- Seals two electrode packs into the front wall of a small salt-water tank on a toy's back.
- Datum: x from the tank's middle, z from the floor, mm. The wall is flat.
- Each pack has a body 20 × 40 mm with 1.5 mm corners, centred at x ±17, from z 246.5 to 286.5. It passes a window 0.2 mm larger all round. Its flange is 3 mm wide all round.
- A screwed cover presses the flanges to 1.4 mm from the wall.
- Two screw posts stand on the wall at (0, 251) and (0, 285.5). They are 4.8 mm thick, with a 0.5 mm fillet at the root.
- Water stands up to 50 mm deep behind it. The packs are renewed now and then, so it is squeezed again.
- 100,000 a year.

Fifty millimetres of water press with only 0.5 kPa, so the seal needs softness more than force. A hard rubber would bow the thin plastic cover between its two screws. Closed-cell EPDM foam takes up uneven walls and doesn't soak. At 2 mm thick, the 1.4 mm gap squeezes it by 30 %.

One sheet serves both packs. It measures 60 × 46 mm, exactly to the flanges' outer edges, with two 20 × 40 mm openings and 3.5 mm outer corners. The band under each flange is 3 mm wide, and about 2.8 mm of it lies on the wall. The 14 mm strip between the openings carries a 5.8 mm hole and, above it, a slot of the same width, which drop over the screw posts and their fillets, so the sheet places itself and cannot slide into a window. Two separate frames would have nothing to hold them while the packs go in. A flat outline like this is one stroke of a steel-rule die. The slot is open at the sheet's top edge, because a closed hole would leave only 1.1 mm of foam above it, about half its thickness, and so thin a bridge tears. The lower hole holds the sheet, the slot keeps it from turning, and neither reaches the flanges, which begin 4 mm from the middle.

The model, in OpenSCAD:

```openscad
// Cell gasket. Closed-cell EPDM foam, squeezed by 30 %.
//
// Drawn flat: y here is the brief's z, and the face at z = 0 lies on the tank's wall.

$fn = 96;

PACK = [20, 9, 40];
PACK_X = 17;
PACK_Z = 246.5;
PACK_FLANGE = 3;
GASKET_T = 2;
GASKET_HOLE = 5.8;
CELL_SCREWS = [[0, 251], [0, 285.5]];

reach = PACK_X + PACK[0] / 2 + PACK_FLANGE;
top = PACK_Z + PACK[2] + PACK_FLANGE;

module rect(u0, u1, v0, v1, r) {
    offset(r = r) offset(delta = -r)
        translate([u0, v0]) square([u1 - u0, v1 - v0]);
}

module pack_outline(x) {
    rect(x - PACK[0] / 2, x + PACK[0] / 2, PACK_Z, PACK_Z + PACK[2], 1.5);
}

linear_extrude(height = GASKET_T)
    difference() {
        rect(-reach, reach, PACK_Z - PACK_FLANGE, top, 3.5);
        for (s = [-1, 1])
            pack_outline(s * PACK_X);
        translate(CELL_SCREWS[0]) circle(d = GASKET_HOLE);
        // the upper post's slot is open at the top edge: a closed hole would leave a bridge of 1.1 mm
        hull()
            for (y = [CELL_SCREWS[1][1], 2 * top - CELL_SCREWS[1][1]])
                translate([0, y]) circle(d = GASKET_HOLE);
    }
```
